A laminated transformer core needs exactly one connection to earth. Provide it, from the lower yoke to the steel clamp behind it.

Measure from an M6 hole in the clamp's inner face. The yoke's underside is 28 mm above that hole, and the yoke is 70 mm high. Its 0.3 mm sheets can be parted 14 mm in front of the clamp face, where two of them are scraped bare. They are then squeezed together again by the clamp bolts. One of those bolts has an 18 mm sleeve, centred 23 mm to one side of the hole and 19 mm above it; stay clear of it.

Only a small charging current flows. The joint sees varnish baking and years of vibration, and cannot be reached afterwards. Quantity: 400 a year.

Whatever goes between the sheets has to be thin, because they must bend round it. A strip of 0.5 mm copper does that, and its section of 20 × 0.5 = 10 mm² is ample for a charging current.

It is laser cut, cranked on the brake and tinned, so that the contact with steel stays sound. The lower end lies flat on the clamp with a 6.6 mm hole for the M6 bolt. At 20 mm above the hole it steps 14 mm forward, then runs straight up between the sheets.

It enters the yoke by 40 mm, which gives 20 × 40 = 800 mm² of contact on each face, held by the core's own clamping. At 20 mm wide it passes the bolt sleeve with 4 mm to spare. The bends have a 1 mm inside radius, twice the thickness, and the corners are rounded so that they slide in without catching a sheet.

The part in CadQuery (millimetres):

```python
"""Core earth strip."""

import cadquery as cq

SMALL_R = 2
LEG_W = 70
STACK = 110
WINDOW_H = 250
CORE_Z = 485  # middle of core and coils
YOKE_Z = (WINDOW_H + LEG_W) / 2  # from the middle
LINER_T = 1
EARTH_STRIP_W, EARTH_STRIP_T, EARTH_STRIP_TUCK, EARTH_STRIP_R = 20, 0.5, 40, 1
EARTH_STRIP_Y = 42
CLAMP_Y = STACK / 2 + LINER_T  # inner face of a clamp
BOARD_Z = 262
CLEAR = {6: 6.6, 8: 9, 10: 11}


def make_core_earth_strip():
    """Tucked in between the sheets of the lower yoke. Origin in its hole, on the inner face of the rear clamp."""
    y, yoke, end = EARTH_STRIP_Y - CLAMP_Y, CORE_Z - YOKE_Z - LEG_W / 2 - BOARD_Z, EARTH_STRIP_W / 2
    top = yoke + EARTH_STRIP_TUCK
    t, inside = EARTH_STRIP_T, EARTH_STRIP_R
    outside = inside + t
    tongue = (
        cq.Workplane("YZ")
        .moveTo(0, -end)
        .lineTo(0, 2 * end - outside)
        .tangentArcPoint((-outside, outside))
        .lineTo(y + inside, 2 * end)
        .tangentArcPoint((-inside, inside))
        .lineTo(y, top)
        .lineTo(y - t, top)
        .lineTo(y - t, 2 * end + inside)
        .tangentArcPoint((outside, -outside))
        .lineTo(-outside, 2 * end - t)
        .tangentArcPoint((inside, -inside))
        .lineTo(-t, -end)
        .close()
        .extrude(end, both=True)
    )
    tongue = tongue.faces("<Z or >Z").edges("|Y").fillet(SMALL_R)
    hole = cq.Workplane("XZ").circle(CLEAR[6] / 2).extrude(t)
    return tongue.cut(hole)


result = make_core_earth_strip()
```
